Design the frame, front and earth of a 24-port patch panel. Sizes in mm, from underside, front and middle.

- Rack: face 482.6 wide in a 22.2 space; M6 screws 465.1 apart, 4.8 above or below mid-height. The body passes 450.
- Three jack banks, 127 × 12.8, at 140 pitch, show from 4.6 up.
- Behind each, a board 132 wide, 2.2 to 51 back, 3.0 up. Standoff holes of 4.2: 47.6 off its middle, 22 back; 15.9 off, 46.5 back. Solder tails hang 0.5 below, in lines 15.875 apart. A bench tool strikes with 200 N.
- Twelve twin cable clamps, 62 back at 31 pitch, M3 × 6 screws. 24 cables tied behind.
- A 0.8 cover slides in from behind under the top edge; M3 thumb screws 214.5 either side, 80.5 back.
- Earth post: 7.1 hole, 200 left, 87 back.

Mounted load: 10.4 N at 45 back, 10 N at 95. Dry cabinet. 20,000 a year.

One folded sheet does all of this: lip, face, floor, step and shelf, in 1.5 mm DC01. Each ear takes half of 1,420 N·mm in twist. Over the 16.6 mm left between the reliefs that is about 57 MPa of shear; 1.2 mm sheet would come near 90, above yield for soft DC01.

The reliefs, 2.4 deep, part the flat ears from the bends. The ear slots are 16 high, so the screw reaches its hole in either half of a unit.

Ribs 1.5 high rise from the floor to the boards' undersides, clear of the lines of tails, and carry the tool's blow. The shelf stands at 8, so the clamp screws end above the underside. Collars below it lengthen the threads to 2.8.

The rear edge is cut into T tabs with necks 5 wide and heads 9.5 wide, which keep the ties from slipping off.

A progressive die pays at this volume. Zinc plating gives the earth seats; powder coats the rest.

CAD program (FreeCAD, mm):

```python
"""Tray."""

import FreeCAD as App
import Part
from FreeCAD import Vector

FACE_W, FACE_H, EAR_R = 482.6, 44.45 / 2 - 0.8, 3
RACK_HOLES, EAR_SLOT_W, EAR_SLOT_H = 465.1, 7.2, 16
TRAY_T, TRAY_R = 1.5, 0.75  # sheet, inside radius
TRAY_W, TRAY_D, LIP_D = 442, 95, 9
RELIEF_W, RELIEF_D = 1.6, 2.4  # between each ear and the folds
STEP_Y, SHELF_Z = 53, 8  # the raised rear shelf
TAB_PITCH, TAB_W, TAB_L, TAB_R = 15.5, 9.5, 5, 1  # heads of the T tabs
NECK_W, NECK_L = 5, 4.5
THREAD = 3
COLLAR_H = 1.3
PROP_L, PROP_W = 24, 2  # ribs in the floor, which carry the boards under the punch-down tool
WINDOW_GAP = 0.25
BANKS = 3
PORTS = 8
BANK_PITCH, PORT_PITCH = 140, 15.875  # ports at 5/8 inch
BANK_W = PORTS * PORT_PITCH
FOOT_X, FOOT_Y = 214.5, 80.5  # thumb screws
STANDOFF_D, STANDOFF_H = 4.2, 3
BOARD_T = 1.6
BOARD_TOP = STANDOFF_H + BOARD_T
BOARD_SCREWS = [(side * n * PORT_PITCH, y) for n, y in ((3, 22), (1, 46.5)) for side in (-1, 1)]
JACK_H = 12.6
SHIELD_T = 0.2
BLOCK_Y = 34.6
CLAMP_Y = 62
EARTH_AT = (-200, 87)
POST_D = 7.1

X, Y, Z = Vector(1, 0, 0), Vector(0, 1, 0), Vector(0, 0, 1)


def row(count, pitch):
    return [(i - (count - 1) / 2) * pitch for i in range(count)]


def edges_along(shape, axis):
    return [
        e
        for e in shape.Edges
        if isinstance(e.Curve, Part.Line) and abs(e.tangentAt(e.FirstParameter).dot(axis)) > 0.9999
    ]


def cylinders(points, diameter, z, height):
    return [Part.makeCylinder(diameter / 2, height, Vector(x, y, z)) for x, y in points]


BANK_X = row(BANKS, BANK_PITCH)
NOTCH_X = row(BANKS * PORTS + 1, TAB_PITCH)
STANDOFFS = [(bank + x, y) for bank in BANK_X for x, y in BOARD_SCREWS]
CLAMPS = [(x, CLAMP_Y) for x in NOTCH_X[1::2]]
FEET = [(-FOOT_X, FOOT_Y), (FOOT_X, FOOT_Y)]
TAPPED = CLAMPS + FEET
PROP_X, PROP_H = row(PORTS // 2 + 1, 2 * PORT_PITCH), STANDOFF_H - TRAY_T
PROPS = [(bank + x, BLOCK_Y) for bank in BANK_X for x in PROP_X]
WINDOW_W, WINDOW_H = BANK_W + 2 * WINDOW_GAP, JACK_H + SHIELD_T + 2 * WINDOW_GAP
WINDOW_Z = BOARD_TOP + (JACK_H + SHIELD_T) / 2

# the bent sheet: along its outside, then back along its inside
BEND_R = TRAY_R + TRAY_T  # outside radius
profile = [
    (LIP_D, FACE_H),
    (0, FACE_H),
    (0, 0),
    (STEP_Y + TRAY_T, 0),
    (STEP_Y + TRAY_T, SHELF_Z - TRAY_T),
    (TRAY_D, SHELF_Z - TRAY_T),
    (TRAY_D, SHELF_Z),
    (STEP_Y, SHELF_Z),
    (STEP_Y, TRAY_T),
    (TRAY_T, TRAY_T),
    (TRAY_T, FACE_H - TRAY_T),
    (LIP_D, FACE_H - TRAY_T),
]
outline = Part.makePolygon([Vector(-TRAY_W / 2, y, z) for y, z in profile + profile[:1]])
tray = Part.Face(outline).extrude(Vector(TRAY_W, 0, 0))
outer_bends = [(0, FACE_H), (0, 0), (STEP_Y + TRAY_T, 0), (STEP_Y, SHELF_Z)]
inner_bends = [
    (STEP_Y + TRAY_T, SHELF_Z - TRAY_T),
    (STEP_Y, TRAY_T),
    (TRAY_T, TRAY_T),
    (TRAY_T, FACE_H - TRAY_T),
]
for radius, bends in ((BEND_R, outer_bends), (TRAY_R, inner_bends)):
    corners = [Vector(0, y, z) for y, z in bends]
    tray = tray.makeFillet(
        radius,
        [e for e in edges_along(tray, X) if any(e.CenterOfMass.isEqual(c, 0.001) for c in corners)],
    )
tray = tray.makeFillet(TAB_R, [e for e in edges_along(tray, Z) if e.CenterOfMass.z > FACE_H - TRAY_T])
tray = tray.makeFillet(EAR_R, [e for e in edges_along(tray, Z) if e.CenterOfMass.y > TRAY_D - 0.01])

# 24 T tabs between two corner tabs
NOTCH_Y = TRAY_D - TAB_L - NECK_L
notch_w, slit_w = TAB_PITCH - NECK_W, TAB_PITCH - TAB_W
notches = [Part.makeBox(notch_w, NECK_L, FACE_H, Vector(x - notch_w / 2, NOTCH_Y, 0)) for x in NOTCH_X]
slits = [Part.makeBox(slit_w, NECK_L + TAB_L, FACE_H, Vector(x - slit_w / 2, NOTCH_Y, 0)) for x in NOTCH_X]
tabs_end = NOTCH_X[-1] + TAB_PITCH
tray = tray.cut(notches).cut(slits).removeSplitter()
tray = tray.makeFillet(
    TAB_R,
    [
        e
        for e in edges_along(tray, Z)
        if abs(e.CenterOfMass.x) < tabs_end and e.CenterOfMass.y > NOTCH_Y - 1
    ],
)

ear_x, relief_x = TRAY_W / 2, TRAY_W / 2 + RELIEF_W
relief_z = RELIEF_D - RELIEF_W / 2  # where the round end of the relief starts
ear_outline = Part.Wire(
    [
        Part.LineSegment(Vector(ear_x, 0, relief_z), Vector(ear_x, 0, FACE_H - relief_z)).toShape(),
        Part.Arc(
            Vector(ear_x, 0, FACE_H - relief_z),
            Vector(ear_x + RELIEF_W / 2, 0, FACE_H - RELIEF_D),
            Vector(relief_x, 0, FACE_H - relief_z),
        ).toShape(),
        Part.makePolygon(
            [
                Vector(relief_x, 0, FACE_H - relief_z),
                Vector(relief_x, 0, FACE_H),
                Vector(FACE_W / 2, 0, FACE_H),
                Vector(FACE_W / 2, 0, 0),
                Vector(relief_x, 0, 0),
                Vector(relief_x, 0, relief_z),
            ]
        ),
        Part.Arc(
            Vector(relief_x, 0, relief_z),
            Vector(ear_x + RELIEF_W / 2, 0, RELIEF_D),
            Vector(ear_x, 0, relief_z),
        ).toShape(),
    ]
)
ear = Part.Face(ear_outline).extrude(Vector(0, TRAY_T, 0))
ear = ear.makeFillet(EAR_R, [e for e in edges_along(ear, Y) if e.CenterOfMass.x > FACE_W / 2 - 0.01])
tray = tray.fuse([ear, ear.mirror(Vector(0, 0, 0), X)]).removeSplitter()

window = Part.makeBox(WINDOW_W, TRAY_T, WINDOW_H, Vector(-WINDOW_W / 2, 0, WINDOW_Z - WINDOW_H / 2))
window = window.makeFillet(TRAY_T / 2, edges_along(window, Y))
windows = [window.translated(Vector(x, 0, 0)) for x in BANK_X]

slot_r = EAR_SLOT_W / 2
slot_top, slot_bottom = (FACE_H + EAR_SLOT_H) / 2 - slot_r, (FACE_H - EAR_SLOT_H) / 2 + slot_r
slot_outline = Part.Wire(
    [
        Part.Arc(
            Vector(slot_r, 0, slot_top), Vector(0, 0, slot_top + slot_r), Vector(-slot_r, 0, slot_top)
        ).toShape(),
        Part.LineSegment(Vector(-slot_r, 0, slot_top), Vector(-slot_r, 0, slot_bottom)).toShape(),
        Part.Arc(
            Vector(-slot_r, 0, slot_bottom), Vector(0, 0, slot_bottom - slot_r), Vector(slot_r, 0, slot_bottom)
        ).toShape(),
        Part.LineSegment(Vector(slot_r, 0, slot_bottom), Vector(slot_r, 0, slot_top)).toShape(),
    ]
)
ear_slot = Part.Face(slot_outline).extrude(Vector(0, TRAY_T, 0))
ear_slots = [ear_slot.translated(Vector(x, 0, 0)) for x in (-RACK_HOLES / 2, RACK_HOLES / 2)]
tray = tray.cut(windows).cut(ear_slots)

# a ridge with sides at 45 degrees, between two half cones
top_r, foot_r = PROP_W / 2, PROP_W / 2 + PROP_H
end_y = (PROP_L - PROP_W) / 2
section = Part.makePolygon(
    [
        Vector(-foot_r, -end_y, 0),
        Vector(foot_r, -end_y, 0),
        Vector(top_r, -end_y, PROP_H),
        Vector(-top_r, -end_y, PROP_H),
        Vector(-foot_r, -end_y, 0),
    ]
)
ridge = Part.Face(section).extrude(Vector(0, 2 * end_y, 0))
prop_end = Part.makeCone(foot_r, top_r, PROP_H, Vector(0, end_y, 0), Z, 180)
prop = ridge.fuse([prop_end, prop_end.rotated(Vector(0, 0, 0), Z, 180)]).removeSplitter()
tray = tray.fuse([prop.translated(Vector(x, y, TRAY_T)) for x, y in PROPS])
tray = tray.cut([prop.translated(Vector(x, y, 0)) for x, y in PROPS])

tray = tray.cut(cylinders(STANDOFFS, STANDOFF_D, 0, TRAY_T))

tray = tray.cut(cylinders([EARTH_AT], POST_D, SHELF_Z - TRAY_T, TRAY_T))
collar_l = TRAY_T + COLLAR_H
tray = tray.fuse(cylinders(TAPPED, THREAD + TRAY_T, SHELF_Z - collar_l, collar_l))
tray = tray.cut(cylinders(TAPPED, THREAD, 0, SHELF_Z))

result = tray.removeSplitter()
Part.show(result)
```
